We need a mount that stays on a deuterium bulb for life, so that a new lamp drops into the lamp house with no adjustment. The bulb is a quartz cylinder 28 mm across. Its arc is not true to the glass, so each bulb is aligned, lit, in its mount and then fixed there. The arc belongs on the lamp house's axis, 37 mm behind the seat.

Measured from that axis and the seat face, the lamp house offers:
- a bore of 33 mm, at least 8 mm deep at that size, in a flat seat 48 mm across;
- two M3 threads, 20 mm above and 20 mm below the axis;
- a 3 mm pin, 23.3 mm to one side, standing 2.8 mm proud, to set rotation.

A plastic cap lies on the mount's front, under the same screws. The lamp gives 30 W in air of up to 50 °C. We need 1,000 a year.

The seat must fix depth, centre and rotation separately, so each gets its own feature. A flange 47 mm across and 3 mm thick sits on the seat face and sets depth; the 2.8 mm pin ends below its front. A spigot 32.94 mm across and 4 mm long centres it in the 33 mm bore. A notch 3.2 mm wide, open at the rim, takes the pin, so the pin sets rotation only and cannot fight the spigot.

The bore is 30 mm. That leaves 1 mm of silicone round the 28 mm glass: room to shift the bulb until the arc is on axis, and a soft layer when the hot metal grows more than quartz.

Aluminium 6061 carries heat into the lamp house. The ring is turned from tube, with spigot and seat cut in one chucking so that they run true. The two 3.4 mm screw holes and the notch follow on the mill.

CAD program (OpenSCAD, mm):

```openscad
// Deuterium ring.

$fn = 192;

clear_m3 = 3.4;
uv_x = 110;
uv_bore = 33;
uv_screw_r = 20;
uv_ring_d = 47;
uv_ring_t = 3;
spigot_l = 4;
spigot_play = 0.06;
uv_ring_bore = 30;
key_x = 133.3;
key_notch = 3.2;
eps = 0.01;

// A flange on the lamp house's seat, and a spigot in its bore. The bulb is aligned in it, then potted.
module lamp_ring(d, t, spigot, bore, screw_r) {
    r = (spigot - spigot_play) / 2;
    difference() {
        rotate_extrude()
            polygon([
                [bore / 2, -spigot_l],
                [r - 0.4, -spigot_l],
                [r, 0.4 - spigot_l],
                [r, 0],
                [d / 2, 0],
                [d / 2, t - 0.3],
                [d / 2 - 0.3, t],
                [bore / 2, t]
            ]);
        for (y = [screw_r, -screw_r])
            translate([0, y, -eps])
                cylinder(d = clear_m3, h = t + 2 * eps);
    }
}

difference() {
    lamp_ring(uv_ring_d, uv_ring_t, uv_bore, uv_ring_bore, uv_screw_r);
    // notch for the key pin
    translate([key_x - uv_x + 2, 0, -eps])
        linear_extrude(uv_ring_t + 2 * eps)
            hull()
                for (x = [-2.5, 2.5])
                    translate([x, 0])
                        circle(d = key_notch);
}
```
